At each front corner of a robot vacuum a side brush flicks dirt inward, and this part holds its three nylon tufts. Each tuft has a fused root, 3.8 mm across and 7 mm long, and 41.5 mm of free bristle. The tips must reach the floor and sweep a radius of at least 60 mm. Heights count from the floor, on the brush's axis. A square shaft, 5.5 mm across at 13 mm and narrowing downward by 0.6° a side, ends at 7.5 mm and has a hole for an ST2.9 screw, whose head is 5.5 mm across and 2.4 mm high. A felt washer, 8.5 by 14.9 mm, has its underside at 12.7 mm. The body's underside is at 13.6 mm near the shaft and at 10 mm farther out. Torque peaks at 0.09 N m. The brush strikes door strips, cables and chair legs; 120,000 hubs are needed a year.

Chair legs and cables decide the material: TPU gives way where a hard arm would snap. The hub is moulded round the tufts' roots, so nothing has to be pushed in or glued.

It is a 23 mm disc with three sleeves, 5.6 mm across, that end 27 mm from the axis. They dip by 7.5°. From a mouth 5.2 mm above the floor, the bristles fall 41.5 × sin 7.5° = 5.4 mm and so just reach the floor. The tips sweep a radius of 68 mm, and the peak torque is 1.3 N there.

A 5.6 mm square socket, 5.3 mm deep, takes the drive. Below it a 1.6 mm floor bears on the screw, whose head is sunk above the hub's underside. An inner collar meets the felt. The ring-shaped hollow round it is only 2 mm deep, and the TPU under it is still about 6.5 mm thick. That is heavy for a moulding: it cools slowly, and sinks unless the gate is wide and the pressure is held long.

CAD program (FreeCAD, mm):

```python
"""Brush hub."""

import FreeCAD as App
import Part
from FreeCAD import Vector
from math import cos, hypot, radians, sin, sqrt, tan

DRAFT = 0.6  # degrees, on all deep walls
CLEAR = 3.2
BRUSH_ARMS = 3
BRUSH_HUB_D, SLEEVE_D, SLEEVE_R, SLEEVE_Z, SLEEVE_DIP = 23, 5.6, 27, 5.2, 7.5
BRUSH_SEAT, BRUSH_SQUARE, BRUSH_SQUARE_Z, BRUSH_WAIST, BRUSH_HUB_TOP = 5.9, 5.5, 7.5, 9.5, 13
TUFT_ROOT = (3.8, 7)


def square(side, z):
    """A level square wire, centred on the z axis."""
    s = side / 2
    return Part.makePolygon([Vector(-s, -s, z), Vector(s, -s, z), Vector(s, s, z), Vector(-s, s, z), Vector(-s, -s, z)])


def section(points):
    """A profile of radius and height, to revolve about z. A point (x, y, r) is reached by an anticlockwise arc.

    It is drawn on the -x side, which keeps the seam between two arms.
    """
    edges = []
    for a, b in zip(points, [*points[1:], points[0]]):
        start, end = Vector(-a[0], 0, a[1]), Vector(-b[0], 0, b[1])
        if len(b) > 2:
            dx, dz = b[0] - a[0], b[1] - a[1]
            chord = hypot(dx, dz)
            sagitta = b[2] - sqrt(b[2] ** 2 - (chord / 2) ** 2)
            x = (a[0] + b[0]) / 2 + sagitta * dz / chord
            z = (a[1] + b[1]) / 2 - sagitta * dx / chord
            edges.append(Part.Arc(start, Vector(-x, 0, z), end).toShape())
        else:
            edges.append(Part.LineSegment(start, end).toShape())
    return Part.Face(Part.Wire(edges))


def sleeve_mouth(k):
    """The centre of a sleeve's end, and its normal, which runs out along the tuft."""
    turn, dip = radians(360 * k / BRUSH_ARMS), radians(SLEEVE_DIP)
    return (Vector(SLEEVE_R * cos(turn), SLEEVE_R * sin(turn), SLEEVE_Z),
            Vector(cos(dip) * cos(turn), cos(dip) * sin(turn), -sin(dip)))


r = BRUSH_HUB_D / 2
profile = section([(CLEAR / 2, BRUSH_SEAT), (4.4, BRUSH_SEAT), (4.8, 3.2), (6.2, 3.2), (r, BRUSH_WAIST, 7),
                   (r - 0.1, BRUSH_HUB_TOP - 0.4), (r - 2, BRUSH_HUB_TOP - 0.4),
                   (r - 2.1, 10.8), (5.8, 10.8), (5.7, BRUSH_HUB_TOP - 0.2), (CLEAR / 2, BRUSH_HUB_TOP - 0.2)])
hub = profile.revolve(Vector(0, 0, 0), Vector(0, 0, 1), 360)

for k in range(BRUSH_ARMS):
    mouth, out = sleeve_mouth(k)
    hub = hub.fuse(Part.makeCylinder(SLEEVE_D / 2, SLEEVE_R - 7, mouth, -out)).removeSplitter()
    hub = hub.cut(Part.makeCylinder(TUFT_ROOT[0] / 2, TUFT_ROOT[1], mouth, -out))

# The square socket narrows downward by its draft
side = BRUSH_SQUARE + 0.1
depth = BRUSH_HUB_TOP - BRUSH_SQUARE_Z
socket = Part.makeLoft([square(side - 2 * depth * tan(radians(DRAFT)), BRUSH_SQUARE_Z),
                        square(side, BRUSH_HUB_TOP)], True, True)

result = hub.cut(socket).removeSplitter()
Part.show(result)
```
